- An aircraft's wing comes apart 1.0 m from the middle. This rib closes each of the four panel ends at the two joints: 480 a year.
- Datum: x forward from the trailing edge, z up from the wing's flat underside.
- The skins' outside: chord 240 at the joint, 25 high near x 180, and narrowing outboard by 60 in 350. Skins are 0.8 thick and are bonded to the rib.
- On the inner panel a leading-edge strip reaches back to x 230, just within the skins.
- A 15 mm square tube joins the panels, centred at x 175, z 9.9. An 8 mm round tube at x 88, z 8.5 stops the outer panel from twisting.
- At 4 g the outer panel lifts up to 45 N, centred 170 outboard.
- The panel ends meet with a gap of 0.2.

The square tube takes the bending, 45 N × 0.17 m = 7.7 N m. The rib holds skins and tubes in line and passes on the twist. If the lift acts 45 mm from the square tube, the round tube, 87 mm away, sees about 23 N. On a hole 6 mm long that is 0.5 MPa.

One shape serves all four places. Its outline is what the inner panel's section and the slightly narrower outer one have in common, and the glue fills the small difference. The nose is cut back for the leading-edge strip, which does no harm where there is none.

I cut it by laser from 6 mm plywood, which gives the skins a broad glue face at the joint and bonds well to wood and plastic. The square tube enters a 15.2 mm notch from below, so the rib can be set over it. About 6.5 mm of wood remains above. The round tube has an 8.2 mm hole.

The model, in build123d:

```python
"""Joint rib, drawn flat: x is the brief's x, y is the brief's z, and the thickness runs along z."""

import functools
import math
from build123d import *

BOND = 0.1
CHORD = 240
TIP_CHORD = 180
KINK_Y, HALF_SPAN, SKIN = 1000, 1350, 0.8
TRAILING_RISE, TRAILING_BEND = 10, 20  # slope of the upper face; radius where it lands on the lower
NOSE_UNDER = [(0, 20, 28), (1, 4, 62)]  # flat, radius, angle
NOSE_OVER = [(0, 8, 50), (1, 36, 28), (1, 185, 12), (1, 500, TRAILING_RISE)]
SPAR_X = 175
SPAR = 18
JOINER = 15
RIB_T, HEAVY_RIB_T, RIB_END = 3, 6, 16
TIP_TUBE = (88, 8.5, 8)
STRINGER, UPPER_STRINGER_X, LOWER_STRINGER_X = 5, (148, 120, 90), (120, 70)  # half-lapped with the wing's other ribs; none reaches this one
EDGE_LAP_X, EDGE_TONGUE = 230, 0.8  # the leading edge reaches under both skins


def sin(angle):
    return math.sin(math.radians(angle))


def cos(angle):
    return math.cos(math.radians(angle))


def seat(at, way, toward=None):
    """A place at a point, with its z along way."""
    return Plane(at, x_dir=toward, z_dir=way).location


def slab(x=(-1400, 300), y=(-1400, 1400), z=(-200, 400)):
    """All that lies between these limits."""
    (x0, x1), (y0, y1), (z0, z1) = sorted(x), sorted(y), sorted(z)
    return Solid.make_box(x1 - x0, y1 - y0, z1 - z0, Plane((x0, y0, z0)))


def trace(start, heading, steps, inset=0.0):
    """Flats and arcs (flat, radius, angle to the left), drawn inset to the left of the path."""
    at = Vector(*start) + Vector(-sin(heading), cos(heading)) * inset
    edges = []
    for flat, radius, angle in steps:
        if flat:
            edges.append(Edge.make_line(at, at + Vector(cos(heading), sin(heading)) * flat))
            at = edges[-1] @ 1
        if angle:
            arm = math.copysign(radius, angle) - inset
            centre = at + Vector(-sin(heading), cos(heading)) * arm
            half, full = (centre + Vector(sin(heading + turn), -cos(heading + turn)) * arm for turn in (angle / 2, angle))
            edges.append(Edge.make_three_point_arc(at, half, full))
            at, heading = full, heading + angle
    return edges


def reach(heading, steps):
    return trace((0, 0), heading, steps)[-1] @ 1


def landing(at):
    """The steps that bring an upper face from this point down onto the lower skin and out to the trailing edge."""
    drop = TRAILING_BEND * (1 - cos(TRAILING_RISE))
    slope = (at.Y - 2 * SKIN - BOND - drop) / sin(TRAILING_RISE)
    return [(slope, TRAILING_BEND, -TRAILING_RISE), (at.X - slope * cos(TRAILING_RISE) - TRAILING_BEND * sin(TRAILING_RISE), 0, 0)]


NOSE_Z = reach(0, NOSE_UNDER).Y
LOWER = ((0, 0), 0, [(CHORD - reach(0, NOSE_UNDER).X, *NOSE_UNDER[0][1:]), NOSE_UNDER[1]])
UPPER = ((CHORD, NOSE_Z), 90, NOSE_OVER + landing(Vector(CHORD, NOSE_Z) + reach(90, NOSE_OVER)))


def upper_point(x):
    """The point of the wing's upper face at x, and the face's normal there."""
    edge = next(e for e in trace(*UPPER) if (e @ 1).X <= x)
    low, high = 0.0, 1.0
    for _ in range(30):
        middle = (low + high) / 2
        low, high = (middle, high) if (edge @ middle).X > x else (low, middle)
    return (x, (edge @ low).Y), ((edge % low).Y, -(edge % low).X)


def on_wing(x, y):
    (_, z), (out_x, out_z) = upper_point(x)
    return seat((x, y, z), (out_x, 0, out_z), (out_z, 0, -out_x))


SPAR_Z = SKIN + BOND + SPAR / 2
CHORD_ANGLE = math.degrees(math.atan((NOSE_Z - SKIN) / CHORD))
CHORD_PLANE = Pos(0, SKIN) * Rot(0, 0, CHORD_ANGLE)  # through both edges, in the section


def filled(edges, aft=None):
    """The face inside a run of edges, cut off square at aft."""
    if aft is not None:
        edges = [piece for edge in edges if edge.bounding_box().max.X > aft
                 for piece in (edge.split(Plane.YZ.offset(aft), Keep.TOP).edges() if edge.bounding_box().min.X < aft else [edge])]
    run = Wire(edges)
    return Face(Wire([*run.edges(), Edge.make_line(run @ 1, run @ 0)]))


@functools.cache
def aerofoil(inset=0.0):
    return filled(trace(*LOWER, inset) + trace(*UPPER, inset), RIB_END if inset > 0 else None)


def narrowed(face, y):
    """A section of the centre panel, brought to the tip's chord at y, about the chord's plane."""
    scale = 1 - (1 - TIP_CHORD / CHORD) * (abs(y) - KINK_Y) / (HALF_SPAN - KINK_Y)
    return (CHORD_PLANE.inverse() * face).transform_geometry(Matrix([[scale, 0, 0, 0], [0, 1, 0, 0], [0, 0, 1, 0], [0, 0, 0, 1]]))


def edge_room(lap=0.0):
    """The wing's nose as far in as the back of the leading edge's strip."""
    with BuildSketch() as sketch:
        add(aerofoil())
        add(aerofoil(SKIN + BOND + EDGE_TONGUE + lap), mode=Mode.SUBTRACT)
        with Locations((EDGE_LAP_X - lap, 0)):
            Rectangle(20, 60, align=(Align.MIN, Align.CENTER), mode=Mode.INTERSECT)
    return sketch.face()


LAP = STRINGER / 2 + BOND


def stringer_places():
    """The spar's cap, then the upper and the lower stringers: x along the span, y from the skin inward."""
    upper = [on_wing(x, 0) * seat((RIB_T / 2, 0, -SKIN - BOND), (-1, 0, 0), (0, 1, 0)) for x in (SPAR_X, *UPPER_STRINGER_X)]
    return upper + [seat((x - RIB_T / 2, 0, SKIN + BOND), (1, 0, 0), (0, 1, 0)) for x in LOWER_STRINGER_X]


def laps(count=None):
    """What a rib gives up to the first so many of these; the joint rib meets none."""
    return [place * slab((-100, 100), (-1, LAP), (-BOND, RIB_T + BOND)) for place in stringer_places()[:count]]


TUBE_HOLE = (*TIP_TUBE[:2], TIP_TUBE[2] + 2 * BOND)


def rib_notches(count=None):
    return [edge_room(BOND), *(Plane.XZ.location.inverse() * (lap & Face.make_rect(600, 100, Plane.XZ)) for lap in laps(count))]


def tip_section(y, inset=SKIN + BOND):
    return CHORD_PLANE * narrowed(aerofoil(inset), y)


outline = aerofoil(SKIN + BOND) & tip_section(KINK_Y + HEAVY_RIB_T + 0.3)
thickness = HEAVY_RIB_T
spar = JOINER
holes = [TUBE_HOLE]
windows = ()
notches = rib_notches(0)

with BuildPart() as plate:
    with BuildSketch():
        add(outline)
        for notch in notches:
            add(notch, mode=Mode.SUBTRACT)
        if spar:
            with Locations((SPAR_X, SPAR_Z + spar / 2 + BOND)):
                Rectangle(spar + 2 * BOND, 30, align=(Align.CENTER, Align.MAX), mode=Mode.SUBTRACT)
        for x, z, d in holes:
            with Locations((x, z)):
                Circle(d / 2, mode=Mode.SUBTRACT)
        for x, z, length, height in windows:
            with Locations((x, z)):
                SlotOverall(length, height, mode=Mode.SUBTRACT)
    extrude(amount=thickness)

result = plate.part
```
